This is one of the two ends that close a pool cleaner's mesh hood; the same piece serves left and right, 40,000 a year.

Datum: the centre of the dirt basket's mouth, in its rim plane. The hood's main panel is mesh 0.5 mm thick, with openings of 0.59 mm. Inside, it is 200 mm wide at the rim and narrows to 185 mm at its flat top, 43 mm up. It stops 106.5 mm to the side of the datum, where your piece is sewn in. At the rim the main panel turns outward into a flat hem that reaches 110 mm from the middle. Your piece has to continue that hem round its own side, because a frame clamps it all the way. The frame's hooks take the rim from 118 mm to the side.

It holds back grit over 0.7 mm at 1 kPa, and is rinsed weekly.

The face is a plain trapezium, about 198 mm wide at the foot and 183 at the top, slightly smaller than the hood's inside so that a folded edge fits within it. It is cut from the same polyester mesh as the main panel, on a heated rule that seals the edges.

All the joining but a tack at each corner is done by folds, creased over a hot form. At the top and both slopes a 10 mm allowance turns inward and lies flat under the main panel. The seam then runs through two flat layers, which a straight stitch can follow. Each allowance stops 1.5 mm short of the corners, so the mesh doesn't bunch up there. Alone, this leaves a gap about 1 mm wide at each of the face's four corners, and grit over 0.7 mm gets out. So each corner is shut with a tack 4 mm long, sewn over both edges, which draws the face's edge tight against the main panel. The gap runs 3 mm round a top corner, and 2.5 mm up from the rim at the foot, so the tack reaches past it on to the folded allowances.

The foot turns the other way, outward, into a hem 10 mm wide. It runs the full 220 mm, past the face's own corners, and comes within 2 mm of the main panel's hem; the clamped rims close that slit. At 116 mm it ends before the hooks.

The part in FreeCAD (millimetres):

```python
"""Bag end. The right end; the left one is the same piece, turned round. Its seam allowances fold inward, its hem outward.

x runs along the face's width, y to the side, z up. The brief's datum, in the rim plane, is at (0, 0, 99)."""

import math
import FreeCAD as App
import Part
from FreeCAD import Vector

BASKET_SIZE = (200, 212)
RIM_Z = 99
FILTER_TAPER = 10
BAG_TOP = 142
MESH = 0.5
HEM = 10
SEAM_ALLOWANCE = 10
BAG_FOLD = 1.5


def bag_section(grow):
    """x, z of the corners of the bag's inside, from hem to hem, or of a section that much larger."""
    foot = BASKET_SIZE[0] / 2 + grow / math.cos(math.radians(FILTER_TAPER))
    top = foot - (BAG_TOP + grow - RIM_Z) * math.tan(math.radians(FILTER_TAPER))
    return [(-foot, RIM_Z), (-top, BAG_TOP + grow), (top, BAG_TOP + grow), (foot, RIM_Z)]


def bag_end_edges():
    """x, z of the corners of the flat face of the bag's end, where its folds begin."""
    _, _, (top, top_z), (foot, _) = bag_section(-2 * MESH)
    foot -= 2 * MESH * math.tan(math.radians(FILTER_TAPER))
    return [(-foot, RIM_Z + 2 * MESH), (foot, RIM_Z + 2 * MESH), (top, top_z), (-top, top_z)]


def fold(start, end, out, way, width):
    """A strip of mesh that turns square along this edge of the bag's end, whose middle face it leaves going out."""
    def at(u, v):
        return start + out * u + way * v

    def bend(radius):
        middle = radius * math.sqrt(0.5)
        return Part.Arc(at(0, 1.5 * MESH - radius), at(middle, 1.5 * MESH - middle), at(radius, 1.5 * MESH)).toShape()

    strip = Part.Wire([
        bend(2 * MESH),
        Part.makeLine(at(2 * MESH, 1.5 * MESH), at(2 * MESH, width)),
        Part.makeLine(at(2 * MESH, width), at(MESH, width)),
        Part.makeLine(at(MESH, width), at(MESH, 1.5 * MESH)),
        bend(MESH),
        Part.makeLine(at(0, MESH / 2), at(0, -MESH / 2)),
    ])
    return Part.Face(strip).extrude(end - start)


y, wing = (BASKET_SIZE[1] + MESH) / 2, BASKET_SIZE[0] / 2 + HEM
corners = [Vector(x, y, z) for x, z in bag_end_edges()]

outline = Part.makePolygon(corners + corners[:1])
outline.translate(Vector(0, -MESH / 2, 0))
panel = Part.Face(outline).extrude(Vector(0, MESH, 0))

parts = []
for start, end in zip(corners[1:], corners[2:] + corners[:1]):  # the allowances stop short of the corners, which a 4 mm tack shuts in sewing
    along = (end - start).normalize()
    parts.append(fold(start + along * BAG_FOLD, end - along * BAG_FOLD, Vector(along.z, 0, -along.x), Vector(0, -1, 0), SEAM_ALLOWANCE))
parts.append(fold(corners[0], corners[1], Vector(0, 0, -1), Vector(0, 1, 0), HEM))
parts.append(Part.makeBox(2 * wing, HEM - 4 * MESH, MESH, Vector(-wing, y + 4 * MESH, RIM_Z)))

result = panel.multiFuse(parts).removeSplitter()
Part.show(result)
```
